Inside each track of a rescue robot a shelf rests on two cross bars. On one side it carries the battery, on the other the computer, and the same shelf must do for both.

- Bars: 20 mm wide, centred at x = ±106; beyond y = ±10 a waist leaves only their outer 10 mm, with M4 threads at x = ±111, y = ±31 from the shelf's middle.
- Battery: 156 (x) x 100 (y) x 72 mm, edges rounded to 4 mm, 2.3 kg. It is pushed in by hand from -y, half blind, through a door, and must end up centred without rattling sideways. A 38 mm strap goes round pack and shelf at x = 0.
- Computer: base 152 x 84 mm, 0.75 kg, four M4 screws at x = ±71, y = 9 and -25, put in from above with no access below.
- The robot drops off ledges.
- 20 a year.

A pack pushed in half blind needs guiding more than it needs strength, so the shelf's edges do the work. It is one 2 mm sheet of 5052, which takes tight bends, cut by laser and folded on the brake.

Two ramps at the front slope down 30° to lift the pack's edge onto the sheet. Behind them two side tabs flare out by 18° and funnel it in. Two straight tabs then hold it with 0.5 mm of play a side, and two at the back stop it. All six tabs are 14 mm high, with relief cuts at the bends. The ramps leave 48 mm between them for the strap.

The flat feet of the flared tabs reach out to y = -57, and the ramps must have lifted the pack by then. With their bends at y = -52, close to the sheet's edge, they are still 2.3 mm below the sheet's face there, and a pack that comes in low butts against the feet. So the bends lie at y = -58, and the sheet runs out flat to them in two tongues as wide as the ramps, which keep clear of the strap. The ramps' tips reach y = -69, and the door's frame stands at y = -71.

Wings 72 mm deep reach out over the bars to a width of 232 mm. A window of 112 x 70 mm takes out weight where nothing bears. The computer's screws go into clinch nuts pressed in from below. Its 152 mm base fits between the same tabs.

The part in CadQuery (millimetres):

```python
"""Tray. Carries the battery between its tabs on the robot's right side, and the computer on its left side. Two ramps lift the pack onto it."""

import math
import cadquery as cq

CLEAR = {2.5: 2.9, 3: 3.4, 4: 4.5, 5: 5.5, 6: 6.6}
CLINCH_HOLE = 5.4
SHEET = 2
BAR_W = 20
BAR_X = 106
BAR_WAIST = 10
WAIST_X = (BAR_W - BAR_WAIST) / 2  # the waist is the outer half of the bar, and its middle lies so far outside the bar's
TRAY_WINDOW = (112, 70)
TAB_W = 12
TAB_H = 14
TAB_BEND = 2
TAB_RELIEF = 2
TAB_PLAY = 0.5
TAB_FLARE, BACK_TAB_X, RAMP_X, RAMP_W, RAMP_L, RAMP_ANGLE, TRAY_HOLE_Y = 18, 50, 42, 36, 10, 30, 31
RAMP_OUT = 8  # from the sheet's front edge to the ramps' bends: the flared tabs' feet reach out 7.1
BATTERY = (156, 100, 72)
COMPUTER_HOLES = (142, 34)
COMPUTER_SHIFT = -8


def quad(x, y):
    return [(x, y), (-x, y), (-x, -y), (x, -y)]


def polar(radius, *angles):
    return [(radius * math.cos(math.radians(a)), radius * math.sin(math.radians(a))) for a in angles]


def moved(spots, x=0, y=0):
    return [(u + x, v + y) for u, v in spots]


def turned(x, y, angle):
    return cq.Location((x, y, 0), (0, 0, 1), angle)


def angle_section(on, thickness, radius, foot, height):
    """A sheet bent square: the outer corner is at the origin, the foot runs along x and the upright along y."""
    outer = radius + thickness
    return (
        cq.Workplane(on)
        .moveTo(foot, 0)
        .lineTo(outer, 0)
        .tangentArcPoint((0, outer), relative=False)
        .lineTo(0, height)
        .lineTo(thickness, height)
        .lineTo(thickness, outer)
        .tangentArcPoint((outer, thickness), relative=False)
        .lineTo(foot, thickness)
        .close()
    )


WEST = (-1, 0, 0)
NORTH = (0, 1, 0)
TRAY_SPOTS = quad(BAR_X + WAIST_X, TRAY_HOLE_Y)
COMPUTER_SPOTS = quad(COMPUTER_HOLES[0] / 2, COMPUTER_HOLES[1] / 2)
TAB_X, TAB_Y, TAB_FOOT = BATTERY[0] / 2 + TAB_PLAY, BATTERY[1] / 2 - TAB_W, 14
TAB_ROOT, TRAY_BACK, TRAY_FRONT = TAB_X - TAB_BEND - TAB_RELIEF, BATTERY[1] / 2 + TAB_PLAY - TAB_BEND - TAB_RELIEF, -BATTERY[1] / 2
TABS = [place for e in (1, -1) for place in (
    turned(e * TAB_X, TAB_Y + TAB_W / 2, 90 - 90 * e),
    turned(e * TAB_X, -TAB_Y - 2 * TAB_RELIEF, 90 - e * (90 - TAB_FLARE)) * cq.Location((0, -e * TAB_W / 2, 0)),
    turned(e * BACK_TAB_X, BATTERY[1] / 2 + TAB_PLAY, 90))]
RAMPS = [turned(e * RAMP_X, TRAY_FRONT - RAMP_OUT, -90) for e in (1, -1)]  # where their bends begin


def tray_sheet():
    """The part of the tray that stays flat."""
    wings = (
        cq.Workplane("XY")
        .rect(2 * BAR_X + BAR_W, 2 * (TAB_Y - TAB_RELIEF))
        .extrude(SHEET)
        .edges("|Z")
        .fillet(3)
    )
    window = cq.Workplane("XY").rect(*TRAY_WINDOW).extrude(SHEET).edges("|Z").fillet(8)
    return (
        cq.Workplane("XY")
        .center(0, (TRAY_BACK + TRAY_FRONT) / 2)
        .rect(2 * TAB_ROOT, TRAY_BACK - TRAY_FRONT)
        .extrude(SHEET)
        .union(wings)
        .cut(window)
    )


tab = angle_section(
    cq.Plane((SHEET, 0, 0), WEST, NORTH), SHEET, TAB_BEND, TAB_FOOT, TAB_H
).extrude(TAB_W / 2, both=True)

ramp = (
    cq.Workplane("XZ", origin=(0, 0, -TAB_BEND))
    .moveTo(-RAMP_OUT - TAB_RELIEF, TAB_BEND)  # a flat tongue out to each ramp
    .lineTo(-RAMP_OUT - TAB_RELIEF, TAB_BEND + SHEET)
    .lineTo(0, TAB_BEND + SHEET)
    .threePointArc(*polar(TAB_BEND + SHEET, 90 - RAMP_ANGLE / 2, 90 - RAMP_ANGLE))
    .polarLine(RAMP_L, -RAMP_ANGLE)
    .polarLine(SHEET, -90 - RAMP_ANGLE)
    .lineTo(*polar(TAB_BEND, 90 - RAMP_ANGLE)[0])
    .threePointArc(*polar(TAB_BEND, 90 - RAMP_ANGLE / 2, 90))
    .close()
    .extrude(RAMP_W / 2, both=True)
)

tray = tray_sheet()
for place in TABS:
    tray = tray.union(cq.Workplane(obj=tab.val().moved(place)))
for place in RAMPS:
    tray = tray.union(cq.Workplane(obj=ramp.val().moved(place)))

result = (
    tray.copyWorkplane(cq.Workplane("XY", origin=(0, 0, SHEET)))
    .pushPoints(TRAY_SPOTS)
    .hole(CLEAR[4])
    .pushPoints(moved(COMPUTER_SPOTS, y=COMPUTER_SHIFT))
    .hole(CLINCH_HOLE)
)
```
